This part joins a robot's shoulder gear to its upper arm. Heights are from the barrel's face, outward.

- Torque: 178 N m rated, 433 peak.
- Crossed roller bearing: bore 60, from -14 to -1, with a 0.2 shim below it.
- Clamp disc, bore 26.2, from -17.2 to -14.2; below it the gear cup's boss, bore 26, to be centred here. Eight M8 on a 40 circle come up through both.
- Grease seal 70 x 85, from 1 to 9, runs on this part.
- Arm: seats at 10.8. Fourteen M6, 15.5 kN each, on a 57 circle, reach 6 mm in.
- Centring sleeve: 36 spigot, from 6.5 up.
- Input shaft through the middle: 16 across, with a 22 head from 1.5 to 9.5. Its seal, 16 x 22 x 4, sits here from -3.
- First screws of both circles on one radius.
- 300 a year.

Friction at the arm's face carries the torque: 14 × 15.5 kN × 0.1 × 28.5 mm = 620 N m, against 433. The M6 get only 6 mm of thread at that preload, so the hub is steel C45, turned from bar and tapped from both ends.

Outside, it steps from a 25.96 mm pilot for the gear's boss to a bearing seat 0.008 mm tight on 60, then to 70 mm. That last step is both the bearing's shoulder and the grease seal's track. The seat ends at -14.2, level with the shim, so the clamp disc lies solidly on the hub.

Inside, the bore opens outward: 17 mm round the shaft, 22 for its seal, 24 round the shaft's head and 36 for the sleeve. The M6 threads are 7.5 mm deep, and their core holes stop 1.3 mm above the bearing's shoulder. The M8 threads are 10.8 mm deep.

The part in FreeCAD (millimetres):

```python
"""Shoulder output hub."""

import math
import FreeCAD as App
import Part
from FreeCAD import Vector

SEAT_PRESS = 0.008
WEAR = 0.8
PILOT_PLAY = 0.04
SHOULDER_FACE = 57
SHOULDER_FORK = 67
PITCH = {6: 1, 8: 1.25}


def bolts(count, pcd, start=0):
    """A bolt circle: count, diameter and first angle."""
    turns = [math.radians(start + 360 * k / count) for k in range(count)]
    return [(pcd / 2 * math.cos(t), pcd / 2 * math.sin(t)) for t in turns]


BOSS_BORE = 26
ROLLER = (60, 90, 13)
SEAL = (70, 85, 8)
FLEX_M = 8
FLEX = bolts(8, 40)
OUTPUT_M = 6
OUTPUT = bolts(14, 57)
CLAMP_DISC = 3
SHIM = 0.2  # under the inner ring; it is picked to the measured ring, so that the clamp disc's rim nips it by 0.01 to 0.02
HUB_FACE = SHOULDER_FORK - SHOULDER_FACE + WEAR
SLEEVE_D = 36
SLEEVE_Z = 6.5
INPUT_SEAL = (16, 22, 4)
INPUT_SEAL_Z = -3
INPUT_HEAD = 22
ROLLER_Z = -1 - ROLLER[2]
SHIM_Z = ROLLER_Z - SHIM
CUP_Z = SHIM_Z - CLAMP_DISC


def turned(z0, outside, inside, edge=0.4):
    """A round piece that starts at z0; each step is (diameter, the z at which it ends). Outer corners are chamfered."""
    def stairs(steps):
        points, before = [], z0
        for d, z in steps:
            points += [Vector(d / 2, 0, before), Vector(d / 2, 0, z)]
            before = z
        return points

    points, out = stairs(outside) + stairs(inside)[::-1], []
    for k, p in enumerate(points):
        a, b = points[k - 1] - p, points[(k + 1) % len(points)] - p
        if a.cross(b).y > 0:
            out += [p + a * (edge / a.Length), p + b * (edge / b.Length)]
        else:
            out.append(p)
    face = Part.Face(Part.makePolygon(out + [out[0]]))
    return face.revolve(Vector(0, 0, 0), Vector(0, 0, 1), 360)


def bore(part, d, depth, points, z, direction):
    """Cuts flat-bottomed holes into the part from the face at z."""
    return part.cut([Part.makeCylinder(d / 2, depth, Vector(x, y, z), direction) for x, y in points])


def tap(part, m, depth, points, z, direction):
    """Blind threads, with their core holes three pitches deeper."""
    part = bore(part, m, depth, points, z, direction)
    return bore(part, m - PITCH[m], depth + 3 * PITCH[m], points, z, direction)


outside = [(BOSS_BORE - PILOT_PLAY, SHIM_Z), (ROLLER[0] + SEAT_PRESS, -1), (SEAL[0], HUB_FACE)]
inside = [(INPUT_SEAL[0] + 1, INPUT_SEAL_Z), (INPUT_SEAL[1], INPUT_SEAL_Z + INPUT_SEAL[2]), (INPUT_HEAD + 2, SLEEVE_Z - 0.5), (SLEEVE_D, HUB_FACE)]
hub = turned(CUP_Z - 3, outside, inside)
hub = tap(hub, OUTPUT_M, 7.5, OUTPUT, HUB_FACE, Vector(0, 0, -1))
hub = tap(hub, FLEX_M, 1.35 * FLEX_M, FLEX, SHIM_Z, Vector(0, 0, 1))

result = hub
Part.show(result)
```
